This part bolts a servo motor to its machine and holds the front bearing. Measure back from the mounting face, and from the axis seen from the front, y up.

- Machine: 80 mm square face, pilot 70 h7 standing 3 mm forward, four M6 bolts on a 90 mm circle at 45°, with their heads behind the flange.
- Bearing: 47 mm outside, from 0 to 14 mm, with a 0.3 mm shim of 46.8 mm behind it. A 25 mm shaft collar turns behind that.
- Bearing cover plate: 66 mm across and 1.21 mm thick, dished 3 mm forward to press on the bearing's outer ring. Its rim lies 3 mm back and is held by M3 x 6 screws at radius 29.3 mm, at 90°, 210° and 330°.
- Motor body: starts 15 mm back, with a 72 mm bore. Its M4 screws arrive at (21, 35.5) and quarter turns, and end 8 mm back. A 3 mm dowel sits at (14, -37).

The bearing brings 528 N radially, and the plate 348 N forward. We need 20,000 a year.

Ribs, pockets and a flange in one piece at 20,000 a year point to die casting in A380. The pilot, bearing seat and spigot are then turned.

The flange is 8 mm thick. Behind it the body is cut back at the corners for the bolt heads. A 71.94 mm spigot, 2.5 mm long, centres the motor body with 0.06 mm of play.

The bearing seat ends in a shoulder with a 41 mm hole. This supports the shim over 2.9 mm and clears the shaft collar. A 66.5 mm recess takes the cover plate and leaves the pilot as a ring 1.75 mm thick.

Pockets from behind keep the sections even, with a 3 mm web under the recess. Three 6 mm ribs between them take the plate's screws, at 348 / 3 = 116 N each before prying. The M4 threads are 8.5 mm deep, and the screws engage over 7 mm.

The part in build123d (millimetres):

```python
"""Front bracket."""

import math
from build123d import *

FRAME = 80
RELIEF, RELIEF_R, EDGE_R = 25, 7, 1.5  # the corner reliefs clear the mounting bolts
NOTCH_U, NOTCH_V, NOTCH_R = 21, 35.5, 4  # screw places beside the reliefs
DRAFT = 1.5
Z_FLANGE = -8
Z_HOUSING_FRONT = -15
LEAD_IN = 0.5
M3 = 3
M4 = 4
M3_DRILL, M4_DRILL, TAP_RUN_OUT = 2.5, 3.3, 1.5
DOWEL_HOLE_DEPTH = 4
DOWEL_AT = (14, -37)
DOWEL_PRESS = 2.98
DOWEL_DRILL = 2.9
DOWEL_RUN_OUT = 0.6
FLANGE_R, FLANGE_EDGE, BOLT_PCD, BOLT_HOLE = 7, 0.4, 90, 7
PILOT_D, PILOT_H, RECESS_D, Z_RECESS = 70, 3, 66.5, -3
FRONT_SPIGOT_L, FRONT_HOLE_D = 2.5, 41
FRONT_POCKET_R, Z_FRONT_POCKET, RIB_W, BOSS_W, POCKET_R = (27, 33.8), -6, 3, 6, 1.8
SPIGOT_PLAY, FRONT_EAR_D, WELL_D, Z_FRONT_EAR, CORE_TIP_R = 0.06, 5, 2.9, -6.8, 0.8
BODY_TAP_DEPTH = 8.5
PLATE_SCREW_R = 29.3
PLATE_SCREW_ANGLES = (90, 210, 330)
PLATE_TAP_DEPTH = 6.5
STATOR_D = 72
FRONT_BEARING, Z_FRONT_BEARING = (20, 47, 14, 28.6), -14  # 6204
FRONT_SHIM = (46.8, 37, 0.3)  # picked in steps of 0.05 so that the front plate just pinches the outer ring
Z_FRONT_SEAT = Z_FRONT_BEARING - FRONT_SHIM[2]


def polar(radius, angle):
    return (radius * math.cos(math.radians(angle)), radius * math.sin(math.radians(angle)))


def turned(point, angle):
    c, s = polar(1, angle)
    return (point[0] * c - point[1] * s, point[0] * s + point[1] * c)


def quartered(point):
    return [turned(point, angle) for angle in range(0, 360, 90)]


BODY_SCREWS = quartered((NOTCH_U, NOTCH_V))
COVER_SCREWS = quartered((-NOTCH_U, NOTCH_V))
WELLS = quartered(DOWEL_AT) + quartered((-DOWEL_AT[0], DOWEL_AT[1]))
BOLTS = quartered(polar(BOLT_PCD / 2, 45))
PLATE_SCREWS = [polar(PLATE_SCREW_R, angle) for angle in PLATE_SCREW_ANGLES]


def level(z):
    return Plane.XY.offset(z)


def half_section(points):
    """A closed (radius, z) outline to revolve about Z."""
    with BuildSketch(Plane.XZ) as section:
        with BuildLine():
            Polyline(*points, close=True)
        make_face()
    return section.sketch


def scallop(centre, radius):
    """A cut round the centre that opens toward the nearest corner."""
    with BuildSketch() as cut:
        with Locations([tuple(c + math.copysign(FRAME / 4 - radius, c) for c in centre)]):
            RectangleRounded(FRAME / 2, FRAME / 2, radius)
    return cut.sketch


def frame_outline(notches=(), wall=0):
    """The square with its corner reliefs, scalloped at the given screw places; wall sets it inward."""
    with BuildSketch() as outline:
        Rectangle(FRAME - 2 * wall, FRAME - 2 * wall)
        for centre in quartered((RELIEF + RELIEF_R, RELIEF + RELIEF_R)):
            add(scallop(centre, RELIEF_R + wall), mode=Mode.SUBTRACT)
        for centre in notches:
            add(scallop(centre, NOTCH_R + wall), mode=Mode.SUBTRACT)
        edges = outline.edges()
        sharp = []
        for vertex in outline.vertices():
            a, b = [e.tangent_at(end) for e in edges for end in (0, 1) if (e.position_at(end) - Vector(vertex)).length < 1e-4]
            if abs(a.dot(b)) < 0.99:
                sharp.append(vertex)
        fillet(sharp, EDGE_R)
    return outline.sketch


def flange_outline():
    with BuildSketch() as outline:
        RectangleRounded(FRAME, FRAME, FLANGE_R)
    return outline.sketch


def pocket_outline(radii, wide_ribs, ribs):
    """A ring of pockets between ribs at the given angles; the wide ones take screws."""
    with BuildSketch() as pockets:
        Circle(radii[1])
        Circle(radii[0], mode=Mode.SUBTRACT)
        for width, angles in ((BOSS_W, wide_ribs), (RIB_W, ribs)):
            for angle in angles:
                Rectangle(FRAME, width, rotation=angle, align=(Align.MIN, Align.CENTER), mode=Mode.SUBTRACT)
        fillet(pockets.vertices(), POCKET_R)
    return pockets.sketch


def drafted(outline, start, end, angle=DRAFT):
    """The outline drawn from one station to another, narrowing as it goes."""
    with BuildPart(mode=Mode.PRIVATE) as prism:
        for face in outline.faces():
            extrude(level(start) * face, amount=abs(end - start), dir=(0, 0, math.copysign(1, end - start)), taper=angle)
    return prism.part


def blind_hole(diameter, depth, drill, run_out=TAP_RUN_OUT):
    """A tapped, reamed or only drilled hole down from the origin, with the drill's run-out and point."""
    step = [(diameter / 2, -depth), (drill / 2, -depth)] if diameter > drill else []
    with BuildPart(mode=Mode.PRIVATE) as hole:
        revolve(half_section([(0, 0), (diameter / 2, 0), *step, (drill / 2, -depth - run_out), (0, -depth - run_out - 0.3 * drill)]), Axis.Z)
    return hole.part


def dowel_hole(diameter, drill=DOWEL_DRILL):
    return blind_hole(diameter, DOWEL_HOLE_DEPTH, drill, DOWEL_RUN_OUT)


def at(points, z, flip=False):
    return [Location((x, y, z), (180 * flip, 0, 0)) for x, y in points]


def cored(outline, start, end, angle):
    """Die steel that reaches into a casting: drafted, with a round tip."""
    with BuildPart(mode=Mode.PRIVATE) as cores:
        add(drafted(outline, start, end, angle))
        fillet(cores.edges().filter_by_position(Axis.Z, end - 0.01, end + 0.01), CORE_TIP_R)
    return cores.part


def front_pockets():
    """Pockets between the ribs, and wells that core out the ears."""
    with BuildSketch() as wells:
        with Locations(*COVER_SCREWS):
            Circle(FRONT_EAR_D / 2)
        with Locations(*WELLS):
            Circle(WELL_D / 2)
    back = Z_HOUSING_FRONT - FRONT_SPIGOT_L
    return [cored(pocket_outline(FRONT_POCKET_R, PLATE_SCREW_ANGLES, [angle + 180 for angle in PLATE_SCREW_ANGLES]), back, Z_FRONT_POCKET, 2 * DRAFT),
            cored(wells.sketch, Z_HOUSING_FRONT - 1, Z_FRONT_EAR, DRAFT)]


def flange(stock=0):
    """The square flange with its front edge broken; stock lies on the mounting face."""
    with BuildPart(mode=Mode.PRIVATE) as plate:
        add(drafted(flange_outline(), Z_FLANGE, stock))
        chamfer(plate.faces().sort_by(Axis.Z)[-1].edges(), FLANGE_EDGE + stock)
    return plate.part


pilot, recess, seat, spigot = PILOT_D / 2, RECESS_D / 2, FRONT_BEARING[1] / 2, (STATOR_D - SPIGOT_PLAY) / 2
back = Z_HOUSING_FRONT - FRONT_SPIGOT_L
with BuildPart() as bracket:
    add(flange())
    add(drafted(frame_outline(), Z_FLANGE, Z_HOUSING_FRONT))
    revolve(half_section([(0, PILOT_H), (pilot - LEAD_IN, PILOT_H), (pilot, PILOT_H - LEAD_IN), (pilot, Z_RECESS), (spigot, Z_RECESS),
                          (spigot, back + LEAD_IN), (spigot - LEAD_IN, back), (0, back)]), Axis.Z)
    revolve(half_section([(0, PILOT_H), (recess, PILOT_H), (recess, Z_RECESS), (seat + LEAD_IN, Z_RECESS), (seat, Z_RECESS - LEAD_IN),
                          (seat, Z_FRONT_SEAT), (FRONT_HOLE_D / 2, Z_FRONT_SEAT), (FRONT_HOLE_D / 2, back), (0, back)]), Axis.Z, mode=Mode.SUBTRACT)
    add(front_pockets(), mode=Mode.SUBTRACT)
    with Locations(*BOLTS):
        CounterSinkHole(BOLT_HOLE / 2, BOLT_HOLE / 2 + FLANGE_EDGE, -Z_FLANGE, 90)
    add([place * blind_hole(M3, PLATE_TAP_DEPTH, M3_DRILL) for place in at(PLATE_SCREWS, Z_RECESS)], mode=Mode.SUBTRACT)
    add([place * blind_hole(M4, BODY_TAP_DEPTH, M4_DRILL) for place in at(BODY_SCREWS, Z_HOUSING_FRONT, flip=True)], mode=Mode.SUBTRACT)
    add([place * dowel_hole(DOWEL_PRESS) for place in at([DOWEL_AT], Z_HOUSING_FRONT, flip=True)], mode=Mode.SUBTRACT)

result = bracket.part
```
